On the forearm of a small robot a motor lies crosswise through a 30 mm hole and drives the wrist by a toothed belt; we need the bracket that holds it and lets the belt be tightened, 600 a year. Measured outward from the forearm's face, the motor's pulley must sit at 13 to 21.6 mm, and the motor has a 26 mm body, a 10 mm pilot 1.5 mm high, two M2 threads on 17 mm and a shaft only 13.5 mm long. Two M3 threads in the forearm lie 20.5 mm either side of the motor's axis, square to the belt's run, and a cover leaves 62 mm of width inside.

If the motor's face lay on the forearm, its 13.5 mm shaft would reach just 0.5 mm into the pulley. So the bracket carries the motor out: its face sits 8.5 mm above the forearm, and the shaft then fills the whole pulley.

It is a block of 6061, 52 × 32 mm and 10.5 mm thick, milled from plate. A 26.4 mm pocket takes the motor's body and leaves a 2 mm web, with a 10 mm hole for the pilot. The foot that lies on the forearm is faced in one set-up with pocket and pilot, so the pocket's floor is parallel to it and the shaft stands square to the belt.

The web's thickness matters on the other side too. The M2 heads rise 2 mm from it and end 0.5 mm below the pulley.

At each end a slot for the M3 screw gives 1 mm of travel either way along the belt. The motor has 2 mm of air in the forearm's hole, so it can follow.

CAD program (OpenSCAD, mm):

```openscad
// Pitch motor mount. z runs outward from the forearm's middle, so the forearm's face is at z = 32.5; the motor's axis is at x = y = 0, and the belt runs along y.

$fn = 96;
eps = 0.2;

// The motor
SERVO_11_D = 26;
SERVO_11_PILOT = 10;
SERVO_11_SCREWS = [[8.5, 0], [-8.5, 0]];

FORE_Y = 32.5;
MOUNT_SCREWS = [[-20.5, 0], [20.5, 0]];
PITCH_MOTOR_Y = 41;
// the mount brings the motor's face to within 9 mm of the belt, and slides to tighten it
MOUNT_W = 52;
MOUNT_L = 32;
MOUNT_TOP = PITCH_MOTOR_Y + 2;
MOUNT_R = 6;

SLOT_LENGTH = 2;  // between the end centres
SLOT_WIDTH = 3.4;

// Extrudes a sketch of (x, y) from z0 to z1.
module along_z(z0, z1) {
    translate([0, 0, z0])
        linear_extrude(height = z1 - z0)
            children();
}

module mount_slots() {
    for (p = MOUNT_SCREWS)
        translate(p)
            hull()
                for (y = [-SLOT_LENGTH / 2, SLOT_LENGTH / 2])
                    translate([0, y])
                        circle(d = SLOT_WIDTH);
}

module mount_blank() {
    along_z(FORE_Y, MOUNT_TOP)
        offset(r = MOUNT_R)
            square([MOUNT_W - 2 * MOUNT_R, MOUNT_L - 2 * MOUNT_R], center = true);
}

module mount_holes() {
    // case
    along_z(FORE_Y - eps, PITCH_MOTOR_Y)
        circle(d = SERVO_11_D + 0.4);
    // pilot
    along_z(PITCH_MOTOR_Y - eps, MOUNT_TOP + eps)
        circle(d = SERVO_11_PILOT);
    // motor
    along_z(PITCH_MOTOR_Y - eps, MOUNT_TOP + eps)
        for (p = SERVO_11_SCREWS)
            translate(p)
                circle(d = 2.2);
}

difference() {
    mount_blank();
    along_z(FORE_Y - eps, MOUNT_TOP + eps)
        mount_slots();
    mount_holes();
}
```
